At both ends of its stroke, a robot's greased 20 mm lifting shaft brings a steel collar, 39 mm across, against a nut with up to 455 N (drive and load together), and something soft must lie between them. The collar has to stop 5 mm from the lower nut's end face (43.5 mm across) and 10 mm from the upper nut's (38 mm across); round the lower nut a cover with a 42 mm hole ends 3.5 mm beyond that face. The shaft slides and turns inside the bumper. The lower nut's end face looks down and the upper nut's looks up, and the bumpers must stay on them. One part should serve both places, at three to a robot and 3,600 a year.

Stops of 5 and 10 mm suggest one ring 5 mm thick: a single one on the lower nut, two stacked on the upper. Glue holds them to the nuts, on faces wiped free of grease, and the second upper ring to the first; without it the lower ring would drop down the shaft. Plain rings of one thickness are cut from sheet with a steel-rule die, which costs little and suits 3,600 a year. NBR stands the shaft's grease.

The bore of 22 mm clears the shaft by 1 mm all round. The outside of 35 mm stays within both nuts' faces and within the collar, and passes the cover's hole with 3.5 mm to spare. There the ring stands 1.5 mm proud of the cover, so the collar meets rubber first.

Its face measures 582 mm², so 455 N presses with 0.78 MPa, which is mild for rubber.

The model, in build123d:

```python
"""Quill bumper."""

import math
from build123d import *

PITCH = {3: 0.5, 4: 0.7, 5: 0.8, 6: 1, 8: 1.25, 32: 1.5}
REAM_STOCK = 0.2
REAM_ROOM = 2
BUMPER_D, BUMPER_BORE, BUMPER_H = 35, 22, 5  # one under the lower nut, two on the upper nut


def slope(degrees):
    return math.tan(math.radians(degrees))


def lathe(profile, at=(0, 0), mode=Mode.ADD):
    """Revolves an outline of (diameter, z) about an upright axis."""
    with BuildSketch(Plane.XZ.offset(-at[1]), mode=Mode.PRIVATE) as half:
        Polygon(*[(at[0] + d / 2, z) for d, z in profile], align=None)
    revolve(half.sketch, Axis((*at, 0), (0, 0, 1)), mode=mode)


def mouths(holes, lift=0.0):
    """Where the screws of a set of holes bear: on its counterbores, or lift above its mouths."""
    sunk = holes.head[1] if holes.head else 0
    return [Location(Plane(Vector(p) + Vector(holes.up) * (lift - sunk), z_dir=holes.up)) for p in holes.at]


def drill(*sets):
    """Cuts sets of holes; a blind thread or dowel hole ends in the drill that came before it, and that drill's point."""
    for holes in sets:
        core = holes.d - (PITCH[holes.d] if holes.thread else REAM_STOCK)
        tip = core / 2 * slope(20)
        profile = [(holes.head[0], 3), (holes.head[0], -holes.head[1]), (holes.d, -holes.head[1])] if holes.head else [(holes.d, 0)]
        if holes.through:
            profile += [(holes.d, -holes.depth), (0, -holes.depth)]
        else:
            full, drilled = (holes.thread, holes.depth) if holes.thread else (holes.depth, holes.depth + REAM_ROOM - tip)
            profile += [(holes.d, -full), (core, -full), (core, -drilled), (0, -drilled - tip)]
        with BuildPart(mode=Mode.PRIVATE) as tool:
            lathe([(0, profile[0][1]), *profile])
        with Locations(*mouths(holes._replace(head=None))):
            add(tool.part, mode=Mode.SUBTRACT)


def pierce(d, spots):
    with Locations(*spots):
        Circle(d / 2, mode=Mode.SUBTRACT)


def flat_piece(outline, thickness, *sets):
    with BuildPart() as piece:
        extrude(outline, thickness)
        drill(*sets)
    return piece.part


def bumper_outline():
    with BuildSketch(mode=Mode.PRIVATE) as outline:
        Circle(BUMPER_D / 2)
        pierce(BUMPER_BORE, [(0, 0)])
    return outline.sketch


result = flat_piece(bumper_outline(), BUMPER_H)
```
